The rear end of a clockwork's output shaft must move a slide from side to side.

- The shaft is 2 mm in diameter and knurled, and turns at up to 170 rpm. The last 4.2 mm behind the motor's bearing are free, and a wall follows 0.6 mm beyond its end. On one side, from 1.6 mm off the axis outward, the motor's spring barrel takes up the first 1 mm of that length.
- The slide has two acetal prongs, 3.3 mm thick, with flat parallel faces 8.8 mm apart. Toward the motor their edges are bevelled, 0.6 mm wide and 1.2 mm deep, which leaves 2.1 mm flat. It must travel at least 1.6 mm each way.
- The motor, with this part already on it, is laid in rear end first, so the part has to find its own way between the prongs.
- A round pin from behind, 3.4 mm off the shaft's axis, must hold this part at a set angle while another piece is pressed onto the shaft's far end.
- Worst torque is 5.6 mN·m. There is some grease.
- 500,000 a year.

A round disc set 1.9 mm off the shaft pushes both ways between the prongs. It is 8.6 mm across; the 0.2 mm of play leaves 1.8 mm of travel each way. At 5.6 mN·m it presses on a prong with 5.6 / 1.9 = 3 N at mid stroke. Toward the ends the lever shrinks and the force grows, until friction alone, 6.2 mm off the shaft, takes up the torque: at a coefficient of 0.1 that is 5.6 / (0.1 × 6.2) = 9 N. Of the 2.6 mm of width, its own chamfer and the prongs' bevel leave 1.1 mm that bears. There 9 N makes a contact pressure of about 30 MPa, which both plastics stand, so the width is ample, and it fits the free shaft end with 0.6 mm to the spring barrel.

PA6 is chosen because the prongs are acetal, and unlike plastics wear each other less. Injection moulding forms rim, bore and pin hole together.

The bore is 0.03 mm under size and grips the knurl. On its thin side 1.4 mm of wall remains. The hole for the clocking pin is 1.6 mm across and leaves 1.6 mm to the bore. The rear edge has a 0.6 mm chamfer that guides it between the prongs as the motor goes in. With the prongs' bevel and the play it takes up 1.3 mm, but the throw can put the disc 1.9 mm to the side. So the motor must be laid in with the slide in the middle and the pin hole turned in line with the prongs' length.

CAD program (CadQuery, mm):

```python
"""Eccentric. About its shaft; z = 0 is the rear face, and z runs toward the motor. A pin in the second hole holds its angle while another piece is pressed onto the shaft's far end."""

import cadquery as cq

SHAFT_GRIP = 0.03
LEAD_IN = 0.3
ECCENTRIC_D, ECCENTRIC_THROW, ECCENTRIC_T, CLOCK_AT, CLOCK_D, PRONG_LEAD_IN = 8.6, 1.9, 2.6, 3.4, 1.6, 0.6
SHAFT_D = 2

eccentric = (
    cq.Workplane("XY")
    .center(ECCENTRIC_THROW, 0)
    .circle(ECCENTRIC_D / 2)
    .extrude(ECCENTRIC_T)
    .faces("<Z")
    .edges()
    .chamfer(PRONG_LEAD_IN)
    .faces("<Z")
    .workplane(origin=(CLOCK_AT, 0, 0))
    .cskHole(CLOCK_D, CLOCK_D + 2 * LEAD_IN, 90)
    .faces(">Z")
    .workplane(origin=(0, 0, 0))
    .cskHole(SHAFT_D - SHAFT_GRIP, SHAFT_D - SHAFT_GRIP + 2 * LEAD_IN, 90)
)

result = eccentric
```
